- Turns a paper web upward as it leaves its reel, and ties together the reel stand's two side plates.
- Datum: the middle of the stand. The plates' inner faces are 130 mm to each side; the plates are 8 mm thick.
- Each plate has one 11 mm hole for an M10 screw, 25 mm long, on this part's axis.
- The web is 160 mm wide and coated. It slides over the part and must not be scratched or creased.
- Web pull is up to 40 N, so at most 80 N on the part.
- Damp air; paint would wear off under the paper.
- 12 needed a year.

Paper slides on this part all day, so it is bare 304 round bar, with no coating to wear through.

A diameter of 30 mm bends the web over a 15 mm radius and gives each side plate a broad face to pull up against. That keeps the stand square. Stiffness is no issue: 80 N in the middle of 260 mm bends the bar by about 0.004 mm.

The length is 260 mm, faced true on the lathe, since it sets the distance between the plates. In the same set-up each end is drilled and tapped M10, 20 mm deep. A 25 mm screw through an 8 mm plate reaches 17 mm in and does not bottom.

There are no grooves or flanges, because the reel already places the web sideways.

The part in build123d (millimetres):

```python
"""Web bar."""

import math
from build123d import *

SIDES = (-1, 1)
PITCH = {3: 0.5, 4: 0.7, 5: 0.8, 6: 1, 8: 1.25, 10: 1.5, 12: 1.75, 16: 2, 24: 3}
REEL_SIDE = 130
WAY = {"X": Vector(1, 0, 0), "Y": Vector(0, 1, 0), "Z": Vector(0, 0, 1)}
FACING = {"+Z": Rot(0, 0, 0), "-Z": Rot(180, 0, 0), "+X": Rot(0, 90, 0), "-X": Rot(0, -90, 0), "+Y": Rot(-90, 0, 0), "-Y": Rot(90, 0, 0)}
CENTRE = ((0, 0),)


def across(axis, along):
    """The sketch plane square to an axis. Its coordinates are (y, z), (x, z) or (x, y)."""
    return {"X": Plane.YZ.offset(along), "Y": Plane.XZ.offset(-along), "Z": Plane.XY.offset(along)}[axis]


def outline(*corners):
    """A sketch through (u, v) or (u, v, corner radius)."""
    with BuildSketch() as sketch:
        Polygon(*[c[:2] for c in corners], align=None)
        for u, v, radius in (c for c in corners if len(c) == 3):
            fillet(sketch.vertices().sort_by_distance((u, v, 0))[0], radius)
    return sketch.sketch


def slab(axis, a, b, sketch, mode=Mode.ADD):
    extrude(across(axis, min(a, b)) * sketch, abs(b - a), dir=WAY[axis], mode=mode)


def rod(axis, d, a, b, places=CENTRE, mode=Mode.ADD):
    with BuildSketch() as sketch:
        with Locations(*places):
            Circle(d / 2)
    slab(axis, a, b, sketch.sketch, mode)


def turned(profile, axis="Z", places=CENTRE, mode=Mode.ADD):
    """Revolves a profile of (radius, height along the axis) at each place."""
    with BuildPart() as body:
        revolve(Plane.XZ * outline(*profile), Axis.Z)
    add([Pos(across(axis, 0).from_local_coords(p)) * FACING["+" + axis] * body.part for p in places], mode=mode)


def tapped(axis, d, mouth, depth, places=CENTRE, pitch=None):
    """A blind metric thread, drilled three pitches deeper."""
    pitch = pitch or PITCH[d]
    way, core = math.copysign(1, depth), round(d - pitch + 0.01, 1)
    end, floor = mouth + depth, mouth + depth + way * 3 * pitch
    turned([(0, mouth), (d / 2, mouth), (d / 2, end), (core / 2, end), (core / 2, floor), (0, floor + way * 0.3 * core)], axis, places, Mode.SUBTRACT)


def both(size, about=0):
    return about - size, about + size


with BuildPart() as p:
    rod("Y", 30, *both(REEL_SIDE))
    for side in SIDES:
        tapped("Y", 10, side * REEL_SIDE, -side * 20)

result = p.part
```
